Job: carry a gesturing robot arm and turn it. Measure z outward along the shoulder axis from the inner face of the inner bearing.

Two 6805 bearings (25 × 37 × 7) sit at z 0–7 and 23–30. Their housing ends at z 32 with a 35 opening. The servo's 10 mm shaft reaches in to z 22 with a 3 × 3 key from z −1 to 21; it must float lengthwise, and the servo's body begins at z −6. The arm is a flat plate with its inner face at z 120, an 18 bore and four M4 clearance holes on a 26 circle, at 45° to the axes.

The servo peaks at 12 N m. Somebody may push the arm's end sideways, along the shoulder axis, with 100 N at 306 below it. The bearings alone must hold the shaft lengthwise. Indoors, 100 pieces a year.

The side push decides the section: 100 N × 0.306 m = 30.6 N m at the outer bearing. There the shaft is 25 outside and 14 inside, 1,383 mm³, so it sees 22 MPa. Aluminium 6061-T6 is enough, and it turns quickly.

Bearing seat and servo bore are turned in one set-up, so they run true to each other. A 28 shoulder meets the outer bearing's inner ring, and a circlip groove at z 0 closes the other end. The shaft starts at z −5, 1 short of the servo.

From z 34, beyond the bearing housing, it grows to 36. That gives the arm plate a broad face and room for four blind M4 threads. A 3 mm spigot centres the plate.

The keyway is a sliding fit, 3.04 wide, so the servo's shaft can float. At 12 N m the key presses with 2,400 N on about 25 mm², 96 MPa. Beyond the key the bore opens to 14.

The model, in CadQuery:

```python
"""Shoulder shaft."""

import math
import cadquery as cq

LEAD = 0.5
PITCH = {3: 0.5, 4: 0.7, 5: 0.8, 6: 1, 8: 1.25, 12: 1.75}


def polar(r, angles):
    return [(r * math.cos(math.radians(a)), r * math.sin(math.radians(a))) for a in angles]


DIAGONALS = (45, 135, 225, 315)
SERVO_SHAFT = 10
KEY_W, KEY_TO = 3, 6.4  # DIN 6885 key 3 x 3 h9 on a 10 shaft
KEYWAY_W = KEY_W + 0.04  # D10, the standard's sliding fit
SIDE_T = 8
SIDE_X = 104
SIDE_OUT = SIDE_X + SIDE_T
CUP_L = 32
CUP_DEPTH = 30
CLIP_D = 23.9
CLIP_W = 1.3
CLIP_LAND = 5
SHOULDER_D = 28
BONE_X = 232
BONE_PILOT = 18
ARM_SHAFT_D = 36
ARM_SHAFT_BORE = 14
KEYED_L = 24
ARM_SHAFT_L = BONE_X - SIDE_OUT
ARM_SCREWS = polar(13, DIAGONALS)
ARM_SHAFT_OUT = [(24, -CLIP_LAND), (25, LEAD - CLIP_LAND), (25, CUP_DEPTH), (SHOULDER_D, CUP_DEPTH), (SHOULDER_D, CUP_L + 2), (ARM_SHAFT_D - 1, CUP_L + 2), (ARM_SHAFT_D, CUP_L + 2 + LEAD),
                 (ARM_SHAFT_D, ARM_SHAFT_L - LEAD), (ARM_SHAFT_D - 1, ARM_SHAFT_L), (BONE_PILOT - 0.04, ARM_SHAFT_L), (BONE_PILOT - 0.04, ARM_SHAFT_L + 2.5), (BONE_PILOT - 1.04, ARM_SHAFT_L + 3)]
ARM_SHAFT_IN = [(SERVO_SHAFT + 1, -CLIP_LAND), (SERVO_SHAFT, LEAD - CLIP_LAND), (SERVO_SHAFT, KEYED_L), (ARM_SHAFT_BORE, KEYED_L), (ARM_SHAFT_BORE, ARM_SHAFT_L + 3)]


def turn(points):
    """Revolves (diameter, place) points about Z."""
    return cq.Workplane("XZ").polyline([(d / 2, z) for d, z in points]).close().revolve(360, (0, 0), (0, 1))


def tapped_hole(d, depth, tap):
    """A blind tapped hole, down from the origin; the thread is drawn at its major diameter."""
    core = d - PITCH[d]
    return turn([(0, 0), (d, 0), (d, -tap), (core, -tap), (core, -depth), (0, -depth - 0.3 * core)])


clip_groove = (
    cq.Workplane("XY")
    .workplane(offset=-CLIP_W)
    .circle(CLIP_D / 2 + 5)
    .circle(CLIP_D / 2)
    .extrude(CLIP_W)
)
keyway = (
    cq.Workplane("XY")
    .box(KEY_TO, KEYWAY_W, CLIP_LAND + KEYED_L, centered=(False, True, False))
    .translate((0, 0, -CLIP_LAND))
)

shaft = turn(ARM_SHAFT_OUT + ARM_SHAFT_IN[::-1]).cut(clip_groove).cut(keyway)

screw_hole = tapped_hole(4, 14, tap=10)
for x, y in ARM_SCREWS:
    shaft = shaft.cut(screw_hole.translate((x, y, ARM_SHAFT_L)))

result = shaft
```
